Four hundred freezer chests a year need an outer front, 1530 mm long, which holds poured foam behind it, carries the lid's latch and hides the castors. From the chest's left end and the rim's top: the two end walls, of 1.2 mm sheet, butt against its back at both ends; the chest floor's underside meets it 765 mm down, and the room's floor lies 825 mm down; a plastic rim frame stands on its top edge, on a strip 20 to 22.5 mm behind the front face; and the latch's 30 mm wide foot, centred at 1229 mm, covers the face from the rim to 31 mm down, with two M4 screws 9 mm apart and 23 mm down, which thread into a 6 mm steel plate, 41 mm wide and 32 mm high, welded to the wall's back and centred on them. A 250 N pull on the locked lid's handle puts 262 N upward on the latch, and the face is wiped with detergent and 70% ethanol in a room at 30 °C.

I fold this wall from one 1.2 mm DC01 sheet, laser cut, and powder coat it for the wiping. It is 800 mm high, so it hides the castors and still clears the room's floor by 25 mm.

The top edge turns in by 24 mm, which puts metal under the whole foot of the rim frame, with 1.5 mm to spare. The bottom edge turns in by 15 mm and stiffens the skirt, which hangs free below the chest floor.

Both flanges are parted by a 1.2 mm slit at 1229 mm. The shop's brake can then fold them in lengths of about 1228 and 300 mm. I put the slit there because the latch's foot hides the 3 mm of the upper slit that runs into the face. The upper slit is sealed before foaming.

Two 4.5 mm holes pass the latch's M4 screws. The sheet is too thin to hold their threads, so it only clears them.

CAD program (CadQuery, mm):

```python
"""Front wall: x from the chest's left end, y back from the front face, z up from the room's floor."""

import cadquery as cq

CHEST = 1530
BOTTOM = 25  # ground clearance over the sunk castors
RIM = BOTTOM + 800
SHEET, FLANGE, FOOT_FLANGE = 1.2, 24, 15
BEND = 2 * SHEET  # outer radius of a fold
LATCH_X = 1229
LATCH_HOLES = [(-4.5, -23), (4.5, -23)]
CLEAR = {3: 3.4, 4: 4.5, 5: 5.5, 6: 6.6, 8: 9, 10: 11}


def long_wall(relief):
    wall = (
        cq.Workplane("YZ")
        .moveTo(FLANGE, RIM)
        .lineTo(BEND, RIM)
        .tangentArcPoint((0, RIM - BEND), relative=False)
        .lineTo(0, BOTTOM + BEND)
        .tangentArcPoint((BEND, BOTTOM), relative=False)
        .lineTo(FOOT_FLANGE, BOTTOM)
        .lineTo(FOOT_FLANGE, BOTTOM + SHEET)
        .lineTo(BEND, BOTTOM + SHEET)
        .tangentArcPoint((SHEET, BOTTOM + BEND), relative=False)
        .lineTo(SHEET, RIM - BEND)
        .tangentArcPoint((BEND, RIM - SHEET), relative=False)
        .lineTo(FLANGE, RIM - SHEET)
        .close()
        .extrude(CHEST)
    )
    slits = (
        cq.Workplane("XZ")
        .pushPoints([(relief, RIM), (relief, BOTTOM)])
        .rect(SHEET, 2 * BEND + SHEET)
        .extrude(-FLANGE)
    )
    return wall.cut(slits)  # it parts each flange for the brake, and is sealed before foaming


latch_holes = (
    cq.Workplane("XZ")
    .pushPoints([(LATCH_X + x, RIM + z) for x, z in LATCH_HOLES])
    .circle(CLEAR[4] / 2)
    .extrude(-SHEET)
)

result = long_wall(LATCH_X).cut(latch_holes)  # the latch covers the relief
```
